The smaller pressing head of our shoulder press is a steam-heated tub, and this is its lid. One design should fit the left and the right head. Datum is the lid's centre, x along it.

- Tub rim: 190 x 96 mm outside, 11 mm wide, M5 threads at (±89.5, ±36.5) and (0, ±42.5).
- Above, the carrying stem: M6 screws at (±20.5, ±20.5), reaching 9 mm in.
- Below, the heater: M5 screws at (±36, 0), reaching 6 mm in.
- G1/4 steam fittings at (-63, ±22) and (-53, 0), and a drain at (-76, 0).

The head presses with 325 N, possibly at one end. It runs at about 160 °C, and steam may not leak past the screws. 80 a year.

Steam is under this lid, so the stem and heater screws must end in blind holes; inside the rim, only the four pipe threads go through. An M6 hole for 9 mm of screw is 14 mm deep with a 1.5 mm point. In a 20 mm plate that leaves 4.5 mm of metal, while 15 mm would be pierced.

At that thickness strength is no question: 325 N at the very end is 31 N m, or 5 MPa.

I take 6061 plate, which carries heat into the tub and expands with an aluminium casting. The 190 x 96 mm outline with 6 mm corners is laser cut, and the holes are drilled and tapped in a jig.

All holes are symmetrical about the long axis. Turned end for end, the same lid therefore fits the opposite head.

The model, in CadQuery:

```python
"""Outer lid."""

import math
import cadquery as cq

G14 = 13.16
THREADS = {5: (0.8, 4.2), 6: (1, 5)}  # pitch, tap drill
CLEAR = {5: 5.5}
OUTER_HEAD = dict(size=(190, 96), drain=(-76, 0))
HEAD_WALL = 11
HEAD_R = 6
LID_T = 20
HEAT_SCREW_X = (-36, 36)
LOOP_PITCH = 44
LOOP_PORT_X = -63
STEAM_PORT_X = -53
STUD_SEAT = 10
STEM_BOLTS = 41


def corners(w, h, x=0, y=0):
    return [(x + i * w / 2, y + j * h / 2) for j in (-1, 1) for i in (-1, 1)]


def slope(degrees):
    return math.tan(math.radians(degrees))


def tapped(size, length):
    """A tapped hole that takes a screw over that length."""
    pitch, core = THREADS[size]
    depth, tap_depth = length + 4 * pitch, length + 2 * pitch
    outline = [
        (0, 0),
        (size / 2, 0),
        (size / 2, tap_depth),
        (core / 2, tap_depth),
        (core / 2, depth),
        (0, depth + core / 2 / slope(59)),
    ]
    return cq.Workplane("XZ").polyline(outline).close().revolve(360, (0, 0), (0, 1))


LOOP_PORTS = [(LOOP_PORT_X, -LOOP_PITCH / 2), (LOOP_PORT_X, LOOP_PITCH / 2)]
HEAD_PORTS = LOOP_PORTS + [(STEAM_PORT_X, 0)]


def lid_screws(head):
    """The last four also hold the guard's lugs."""
    w, d = (v - HEAD_WALL for v in head["size"])
    return [(0, -d / 2), (0, d / 2)] + corners(w, d - 2 * HEAD_R)


STEM_SCREWS = corners(STEM_BOLTS, STEM_BOLTS)

lid = (
    cq.Workplane("XY")
    .box(*OUTER_HEAD["size"], LID_T, centered=(True, True, False))
    .edges("|Z")
    .fillet(HEAD_R)
    .faces(">Z")
    .workplane(origin=(0, 0, LID_T))
    .pushPoints(lid_screws(OUTER_HEAD))
    .hole(CLEAR[5])
    .pushPoints([OUTER_HEAD["drain"]] + HEAD_PORTS)
    .hole(G14)
)

heat_screw = tapped(5, 7)
for x in HEAT_SCREW_X:
    lid = lid.cut(heat_screw.translate((x, 0, 0)))

stem_screw = tapped(6, STUD_SEAT).rotate((0, 0, 0), (1, 0, 0), 180)
for x, y in STEM_SCREWS:
    lid = lid.cut(stem_screw.translate((x, y, LID_T)))

result = lid
```
